In a drive unit, a small linear actuator pushes a stiff needle, 2 mm in diameter, toward a flexible rod's conduit. The needle must not bow out on the way. This part guides it, and also serves as the actuator's forward stop.

From the rear face of the aluminium bulkhead that holds the part:
- The bulkhead has a 3.23 mm seat, 9 mm deep. From the seat's floor a 2.5 mm hole runs on toward the conduit.
- The needle's coupler, 11 mm across, has its front face at 196 mm when the ram is in, and must be stopped after 98 mm.
- The needle stands 108 mm out of the coupler and must never leave the guide.
- The rod, 2 mm thick in its nylon jacket, runs on from the needle's tip through the guide and moves with it.
- The ram can hit the stop with 55 N.

450 a year; dry, inside a closed case.

Stock stainless tube does this with hardly any work: 3.2 mm outside, 2.2 mm bore, cut to length. That leaves the needle 0.2 mm of play in diameter.

The length follows from the stop. The coupler has to halt 196 − 98 = 98 mm from the bulkhead, and 9 mm more sit glued in its seat, which makes 107 mm. With the ram in, the needle still reaches 10 mm into the tube, so it can't slip out. At the stop its tip stands 1 mm out of the seated end, in the bulkhead's 2.5 mm hole.

As a column fixed at one end, 98 mm long, the tube buckles at about 200 N, against the 55 N of a ram on its stop. The contact ring at the end sees about 20 MPa.

The free end's bore is opened to 2.6 mm with a small 45° chamfer, which leads the needle in at assembly and leaves no sharp edge to scrape it. The seated end has the same chamfer, to 2.6 mm, because the rod's nylon slides up to 98 mm over that edge, and a square one would scrape it. So either end can go into the seat.

CAD program (CadQuery, mm):

```python
"""Guide tube. z = 0 is its seated end, 9 mm inside the bulkhead's rear face; z runs toward the coupler."""

import cadquery as cq

GUIDE_D = 3.2
GUIDE_BORE = 2.2
GUIDE_FUNNEL = 2.6
GUIDE_L = 107

result = (
    cq.Workplane("XY")
    .circle(GUIDE_D / 2)
    .circle(GUIDE_BORE / 2)
    .extrude(GUIDE_L)
    .edges(cq.selectors.RadiusNthSelector(0))
    .chamfer((GUIDE_FUNNEL - GUIDE_BORE) / 2)  # the rod's nylon slides over the seated end's edge
)
```
